Each wheel of a pool robot turns on a fixed stub, put into the plastic chassis from inside. From the wall's inner face, a reamed hole of 9.9 mm runs 12.9 mm outward through wall and boss. Beyond the boss comes the wheel's acetal bush, 38 mm long with a 10.25 mm bore, which needs some end play. A 15 x 1 mm washer and an M5 x 10 screw keep the wheel on. When the robot is set down full of water, 70 N act on the tyre's middle, 33 mm outside the boss. Salt and chlorine are present all the time. With four in a robot, 120,000 are needed a year.

Salt, chlorine and a plain round shape at this number suggest stainless 316 wire, headed cold. The knurl is rolled, and the end drilled and tapped, afterwards.

The plastic seat sets the diameter, not the steel. At 10 mm the steel sees 70 x 33 / 98 = 24 MPa. The seat takes a moment of about 70 x 40 = 2800 N mm, which presses its ends with 6 x 2800 / (10 x 12.9²) = 10 MPa; a thinner pin would press harder.

The head, 16 mm across and 3 mm thick, bears on the wall's inside, so the wheel can't pull the axle out. Under it the pin is 51.6 mm long: 12.9 for the seat, 38 for the bush and 0.7 for play. The washer therefore clamps on steel and never on the bush. The thread is 11 mm deep in a 14 mm hole, for the 9 mm of screw that passes the washer.

In a plain seat, only the press of 0.1 mm would keep the axle from turning with the screw. That holds about 4 N m when new and perhaps half as much once the plastic has crept, against some 3 N m on the screw. So the first 10 mm under the head carry a straight knurl of 52 teeth, 10.2 mm across. The teeth bite 0.15 mm into the hole's wall, and the screw's 3 N m press their flanks with 3000 / (5 x 52 x 0.15 x 10) = 8 MPa, less than the wheel's load puts on the seat's ends. The last 2.9 mm of the seat stay plain, so the knurl never reaches the bush.

CAD program (CadQuery, mm):

```python
"""Axle. Z from under the head, outward. Knurled and pressed into the chassis, tapped M5 at the outer end."""

import math

import cadquery as cq

AXLE_D = 10
AXLE_L = 51.6
AXLE_HEAD = (16, 3)
AXLE_THREAD = (5, 11, 14)  # M5: length of thread and of hole
AXLE_KNURL = (10.2, 10, 52)  # across the crests, length, teeth; keeps the axle from turning with its screw


def turned(points):
    """Revolves (radius, height) points about an upright axis."""
    return cq.Workplane("XZ").polyline(points).close().revolve(360, (0, 0, 0), (0, 1, 0))


r, (head_d, head_h), (d, thread_l, hole_l) = AXLE_D / 2, AXLE_HEAD, AXLE_THREAD
knurl_d, knurl_l, teeth = AXLE_KNURL
# Rolling sinks the roots as far as it raises the crests
knurl = [
    (edge_r * math.cos(2 * math.pi * (k + part) / teeth), edge_r * math.sin(2 * math.pi * (k + part) / teeth))
    for k in range(teeth)
    for edge_r, part in ((knurl_d / 2, 0), (AXLE_D - knurl_d / 2, 0.5))
]
axle = turned([(0, -head_h), (head_d / 2 - 0.5, -head_h), (head_d / 2, 0.5 - head_h), (head_d / 2, 0), (r - 0.3, 0), (r - 0.3, knurl_l), (r, knurl_l), (r, AXLE_L - 0.5), (r - 0.5, AXLE_L), (0, AXLE_L)])
axle = axle.union(cq.Workplane("XY").polyline(knurl).close().extrude(knurl_l))
axle = axle.cut(turned([(x, AXLE_L - depth) for x, depth in ((0, 0), (d / 2, 0), (d / 2, thread_l), (2.1, thread_l), (2.1, hole_l), (0, hole_l + 1.2))]))

result = axle
```
